A plastic cap covers the encoder on the rear of a servo motor, and this piece keeps dust and splashes out from under it.

- Both faces are the same octagon: 136 mm across flats, with four flats of 58 mm square to the axes.
- The cap's rim is 3 mm wide. Inside it, four round feet of 8.6 mm stand on a 98 mm circle, at 45° to the flats, each with a screw through it.
- The feet rest on metal pads of 6.6 mm, which hold the two faces 0.8 mm apart.
- Pillars for a circuit board reach 29 mm from the centre and must stay free.
- IP54, oil mist, a warm motor.
- Three to each robot, 9,000 a year.

Hard pads set the gap, so the thickness decides the squeeze: 1 mm of sheet in 0.8 mm is pressed by 20%, however hard the screws are pulled. NBR stands oil, and a steel-rule die cuts the whole shape in one stroke.

The outside follows the octagon, so the rim bears on its full 3 mm. A bare frame that narrow would be floppy and would leave the screw holes open. I let the sheet run inward past the feet to a 72 mm bore, which clears the board's pillars by 7 mm.

Four holes of 7 mm slip over the pads and locate the gasket while the cap goes on. They are smaller than the feet, so each foot also presses a narrow ring of rubber round its pad and stops water that creeps down the screw. Between hole and bore 9.5 mm of rubber remains.

CAD program (build123d, mm):

```python
"""Cap gasket."""

import math
from typing import NamedTuple
from build123d import *

Z = Vector(0, 0, 1)
WORLD = Location()
GASKET_T = 1
PITCHES = {3: 0.5, 4: 0.7, 5: 0.8, 6: 1, 8: 1.25, 10: 1.5, 12: 1.75, 16: 2}
SINK = {3: 6.5, 4: 8, 5: 9.5, 6: 11, 8: 15, 10: 17, 12: 20}  # counterbores
WASHER = {5: (10, 1), 8: (16, 1.6)}  # captive washers, ISO 10644: outside and thickness


class Bolts(NamedTuple):
    """A set of screws: where they cross the joint face, the way they go in, their size and length, and the grip under the head or its washer."""
    points: list
    way: Vector
    d: int
    length: float
    grip: float
    washer: bool = False

    def at(self, place):
        return self._replace(points=[point(place, p) for p in self.points], way=heading(place, self.way))

    @property
    def seats(self):
        return [Vector(p) - self.way * self.grip for p in self.points]

    @property
    def places(self):
        return [Plane(p, z_dir=-self.way).location for p in self.seats]

    @property
    def thread(self):
        return math.ceil(self.shank - self.grip + 2 * PITCHES[self.d])

    @property
    def shank(self):
        return self.length - WASHER[self.d][1] if self.washer else self.length

    @property
    def sink(self):
        return WASHER[self.d][0] + 1 if self.washer else SINK[self.d]


def point(place, p):
    return (place * Pos(Vector(p))).position


def heading(place, way):
    return point(place, way) - place.position


def circle(r, angles, z=0):
    """Points on a bolt circle about z: so many, evenly spaced off the axes, or at the angles given."""
    angles = [360 * (k + 0.5) / angles for k in range(angles)] if isinstance(angles, int) else angles
    return [Vector(r, 0, z).rotate(Axis.Z, a) for a in angles]


def octagon(half, flat):
    return [(half, -flat), (half, flat), (flat, half), (-flat, half), (-half, flat), (-half, -flat), (-flat, -half), (flat, -half)]


MOTOR_HALF, MOTOR_FLAT = 68, 29  # the large motors' octagon
CAP_TIERS = [(MOTOR_HALF, MOTOR_FLAT, 16), (48, 36, 23), (42, 18, 42)]  # half across flats, half a flat, top
CAP_BOLTS = Bolts(circle(49, 4), -Z, 4, 30, CAP_TIERS[1][2])
CAP_PAD_D = 6.6
CAP_GASKET_BORE = 72


def outline(plane, corners, r=0):
    """A polygon, its corners rounded by r."""
    corners = [tuple(c)[:2] for c in corners]
    if sum(a[0] * b[1] - a[1] * b[0] for a, b in zip(corners, corners[1:] + corners[:1])) < 0:
        corners.reverse()
    with BuildSketch(plane) as sketch:
        Polygon(*corners, align=None)
        if r:
            fillet(sketch.vertices(), r)
    return sketch.sketch


def turned(profile, place=WORLD, mode=Mode.ADD):
    """Revolves a profile of (radius, z) about the z axis of place."""
    revolve(outline(Plane(place * Plane.XZ.location), profile), Axis(place.position, heading(place, Z)), mode=mode)


def holes(points, way, profile):
    """Cuts a hole of this profile, (radius, depth), at each point."""
    with BuildPart() as tool:
        turned([(0, profile[0][1]), *profile, *([(0, profile[-1][1])] if profile[-1][0] else [])])
    with Locations(*[Plane(Vector(p), z_dir=way) for p in points]):
        add(tool.part, mode=Mode.SUBTRACT)


def drilled(points, way, d, depth, back=0):
    holes(points, way, [(d / 2, -back), (d / 2, depth)])


with BuildPart() as gasket:
    extrude(outline(Plane.XY, octagon(MOTOR_HALF, MOTOR_FLAT), 2), GASKET_T)
    drilled([(0, 0, 0)], Z, CAP_GASKET_BORE, GASKET_T)
    drilled(CAP_BOLTS.points, Z, CAP_PAD_D + 0.4, GASKET_T)

result = gasket.part
```
